When a child holds a toy helicopter's rotor, the motor must keep running. This gear is the slipping member: it turns loose on the rotor's 2.5 mm steel mast and drives it only by friction.

Zero is its lower face, which rests on a flat acetal disc 10 mm across, fixed to the mast. From above, a coil spring 4 mm across presses on it with 4.7 N, and should find its seat 2.5 mm above zero. A 16-tooth pinion, module 0.5, 20°, turns 10 mm away, from −0.6 to 3.4 mm, at 263 rpm. The rotor wants about 175 rpm and should slip near 6 mN·m. A fixed wall begins 3.1 mm above zero. Both faces must stay smooth for life, with light grease. Number needed: 200,000 a year.

At 10 mm centres a 16-tooth pinion leaves room for 24 teeth, which gives 263 × 16 / 24 = 175 rpm. At the slip torque the teeth carry only 6 / 6 = 1 N, so the friction faces decide the rest.

Both are kept flat. The lower one rubs on the disc at a mean radius of about 3.5 mm. With friction near 0.25 that gives 4 mN·m, and the spring's foot adds well over 1, so it slips at about 6. Acetal slides evenly and wears little at this load.

The gear is a plain disc 2.5 mm thick, the height at which the spring expects its seat, and 13 mm over the teeth. The bore is 2.6 mm, free on the mast. As an injection moulding it would have a gate stub somewhere. I put it in a well 0.4 mm deep in the upper face, 4 mm from the axis, outside the spring's foot.

The model, in CadQuery:

```python
"""Mast gear."""

import math
import cadquery as cq

JOURNAL_D = 2.5
GEAR_PLAY = 0.1
MODULE, PRESSURE_ANGLE, THINNING = 0.5, 20, 0.06
MAST_WHEEL = (24, 0, 1, 1.25)
FACE = 2.5
GATE_WELL_R, GATE_WELL = 0.65, 0.4  # the gates' stubs stay below the running faces
WHEEL_GATE_R = 4


def bore(diameter, start, end, lead=0.2):
    """A hole with a lead-in at its start."""
    r = diameter / 2
    return (
        cq.Workplane("XZ")
        .polyline([(0, start - 1), (r + lead, start - 1), (r + lead, start), (r, start + 1.5 * lead), (r, end), (0, end)])
        .close()
        .revolve(360, (0, 0), (0, 1))
    )


def teeth(gear):
    """The outline of an involute gear, with a tooth on +X."""
    count, shift, addendum, dedendum = gear
    pitch, angle = MODULE * count / 2, math.radians(PRESSURE_ANGLE)
    base, tip, root = pitch * math.cos(angle), pitch + MODULE * (addendum + shift), pitch - MODULE * (dedendum - shift)

    def flank_point(r, middle, way):
        roll = math.acos(min(base / r, 1))
        half = (MODULE * (math.pi / 2 + 2 * shift * math.tan(angle)) - THINNING) / (2 * pitch) + math.tan(angle) - angle - math.tan(roll) + roll
        return (r * math.cos(middle + way * half), r * math.sin(middle + way * half))

    low = max(base, root + 0.05)
    outline = cq.Workplane("XY").moveTo(*flank_point(root, 0, -1))
    for k in range(count):
        rise, fall = ([flank_point(r, k * math.tau / count, way) for r in (root, low, (low + tip) / 2, tip)] for way in (-1, 1))
        outline = (
            outline.lineTo(*rise[1])
            .threePointArc(rise[2], rise[3])
            .lineTo(*fall[3])
            .threePointArc(fall[2], fall[1])
            .lineTo(*fall[0])
        )
        if k < count - 1:
            outline = outline.lineTo(*flank_point(root, (k + 1) * math.tau / count, -1))
    return outline.close()


hole = bore(JOURNAL_D + GEAR_PLAY, 0, FACE + 1)
gate_well = (
    cq.Workplane("XY", origin=(WHEEL_GATE_R, 0, FACE - GATE_WELL))
    .circle(GATE_WELL_R)
    .extrude(GATE_WELL + 0.2)
)

result = teeth(MAST_WHEEL).extrude(FACE).cut(hole).cut(gate_well)
```
